We need 200,000 clear windows a year to shield the camera of a small drone that beginners will fly into walls.

The window is cemented into a round pocket in the camera's bezel, 12.2 mm across and 1.6 mm deep. Take the pocket's floor as datum. The floor is a ledge with an 8 mm hole in it, and everything within that 8 mm must stay optically clean. The camera's lens is 6 mm across, and its face is 0.5 mm below the datum.

Nothing may stand proud of the bezel's rim, since the bezel can be the first thing to meet a wall, at 3 m/s with 70 g behind it. The window should bend the picture as little as possible.

A wall at 3 m/s calls for a tough clear plastic, so this is injection-moulded polycarbonate rather than brittle acrylic.

The disc is 12 mm across, with 0.1 mm of room all round for cement. Its outside is a shallow dome that rises 0.5 mm to a crown at 1.5 mm, which is 0.1 mm below the bezel's rim. The inside is hollowed to follow it. Thickness is therefore 1.2 mm in the middle and still 1.15 mm at a radius of 5 mm, and a nearly even thickness bends the picture little.

That 0.1 mm is the allowance for tolerance. With 0.05 mm each on the pocket's depth and the window's height, a crown drawn level with the rim could stand up to 0.1 mm proud of it, which the brief forbids. This one is at worst level with the rim.

A flat ring 1 mm wide round the underside rests on the pocket's ledge, outside the 8 mm clear zone.

The gate needs a place of its own. A flat cut 5.4 mm from the middle takes it, outside the clear zone, and leaves 0.7 mm to the pocket's wall for the trimmed stub.

The part in CadQuery (millimetres):

```python
"""Lens window."""

import math
import cadquery as cq

WINDOW_D = 12
WINDOW_T = 1.0  # at the edge; it keeps the crown 0.1 below the bezel's rim, for tolerance
WINDOW_SAG = 0.5
WINDOW_FLAT = 5.4  # from the window's middle; the gate's vestige stands on it, clear of the bezel


def arc_middle(r, z, sag):
    """A point halfway out on a dome that rises by sag from radius r at height z."""
    radius = (r**2 + sag**2) / (2 * sag)
    return r / 2, z + sag - radius + math.sqrt(radius**2 - (r / 2) ** 2)


def make_lens_window():
    """A shallow dome that shields the camera's lens."""
    r, land = WINDOW_D / 2, 1
    dome = (
        cq.Workplane("XZ")
        .moveTo(r - land, 0)
        .lineTo(r, 0)
        .lineTo(r, WINDOW_T)
        .threePointArc(arc_middle(r, WINDOW_T, WINDOW_SAG), (0, WINDOW_T + WINDOW_SAG))
        .lineTo(0, WINDOW_SAG - 0.2)
        .threePointArc(arc_middle(r - land, 0, WINDOW_SAG - 0.2), (r - land, 0))
        .close()
        .revolve(360, (0, 0), (0, 1))
    )
    flat = cq.Workplane("XZ", origin=(0, -WINDOW_FLAT, 0)).rect(2 * WINDOW_D, WINDOW_D).extrude(r)
    return dome.cut(flat)


result = make_lens_window()
```
